Seven turned contacts sit in the nose of a charging connector. When a driver plugs in, the car's pins push them back, about 70 N in all. Stop them.

Origin: the central contact's axis; z from the handle's front face toward the cable.
- Five power contacts at (0, 0), (±16, 0), (±8, −13.9): shoulder 10.8 mm across, crimp barrel 6 mm.
- Two signal contacts at (±8, 11.2): shoulder 6.8 mm, barrel 2.3 mm.
- All shoulders end at z 0.5, in wells 0.5 mm wider than they are, open at z 6.5. Barrels run on to z 15.
- The nose offers posts for 2.9 mm tapping screws, tops at z 6.5, at (±18.6, −11) and (−16.8, 13.5).
- A 4 mm light rod passes at (16.5, 15.3).
- Room: a circle of 29.8 mm radius with a flat at y 22.6.

The wires, up to 4.5 mm thick, are crimped before the contacts enter the nose. Mains voltage; 20,000 a year.

One plate with seven sleeves can hold all the contacts at once. Glass-filled, flame-retardant polyamide is stiff and insulates; two mould plates form it.

The plate is 2.5 mm thick and rests on the posts at z 6.5. From it, sleeves reach 6 mm down the wells and end on the shoulders at z 0.5. They are as wide as the shoulders, 10.8 and 6.8 mm, so they bear on almost the whole ledge, and they put plastic between neighbouring live parts.

The bores are 6.7 and 3.0 mm at the back, 0.7 mm over the barrels. The wires pass too, so the retainer is threaded on first and slid back while the contacts are crimped.

Three screws in 3.4 mm holes share 70 N, 23 N each on average. The light rod has a 4.6 mm hole. The outline, 26.7 mm in radius with a flat at 19.5 mm, stays clear of the handle.

CAD program (CadQuery, mm):

```python
"""Retainer."""

from math import radians, tan
import cadquery as cq

DRAFT = 0.6
CLEAR = 3.4
WALL = 3
WELL_DEPTH = 35.5
POWER_PINS = {"PE": (0, 0), "L1": (-16, 0), "N": (16, 0), "L2": (-8, -13.9), "L3": (8, -13.9)}
SIGNAL_PINS = {"PP": (-8, 11.2), "CP": (8, 11.2)}
NOSE_L = 40
NOSE_R = 29.7
NOSE_FLAT = 22.5
FLOOR = WELL_DEPTH - NOSE_L
SEAT = FLOOR + WALL
RETAINER_AT = 6.5
RETAINER_T = 2.5
POWER = dict(collar=10.8, barrel=6)
SIGNAL = dict(collar=6.8, barrel=2.3)
COLLAR_T = 2
RETAINER_SCREWS, TORCH_AT, TORCH_D = [(-18.6, -11), (18.6, -11), (-16.8, 13.5)], (16.5, 15.3), 4


def pegs(places, d, z0, z1):
    """Round, d across at z0, drafted toward z1."""
    h = abs(z1 - z0)
    peg = cq.Solid.makeCone(
        d / 2, d / 2 - h * tan(radians(DRAFT)), h, cq.Vector(0, 0, z0), cq.Vector(0, 0, (z1 - z0) / h)
    )
    return cq.Workplane("XY").pushPoints(places).eachpoint(lambda loc: peg.moved(loc), True)


def dee(r, flat, z0, z1):
    """The Type 2 outline, flat up, drafted toward z1."""
    x = (r**2 - flat**2) ** 0.5
    return (
        cq.Workplane("XY", origin=(0, 0, z0))
        .moveTo(-x, flat)
        .threePointArc((0, -r), (x, flat))
        .close()
        .extrude(z1 - z0, taper=DRAFT)
    )


CONTACTS = [(POWER, list(POWER_PINS.values())), (SIGNAL, list(SIGNAL_PINS.values()))]

body = dee(NOSE_R - WALL, NOSE_FLAT - WALL, RETAINER_AT, RETAINER_AT + RETAINER_T)
for c, places in CONTACTS:
    body = body.union(pegs(places, c["collar"], RETAINER_AT, SEAT + COLLAR_T))
    body = body.cut(pegs(places, c["barrel"] + 0.7, RETAINER_AT + RETAINER_T, SEAT))

result = (
    body.faces(">Z")
    .workplane(origin=(0, 0, RETAINER_AT + RETAINER_T))
    .pushPoints(RETAINER_SCREWS)
    .hole(CLEAR)
    .pushPoints([TORCH_AT])
    .hole(TORCH_D + 0.6)
)
```
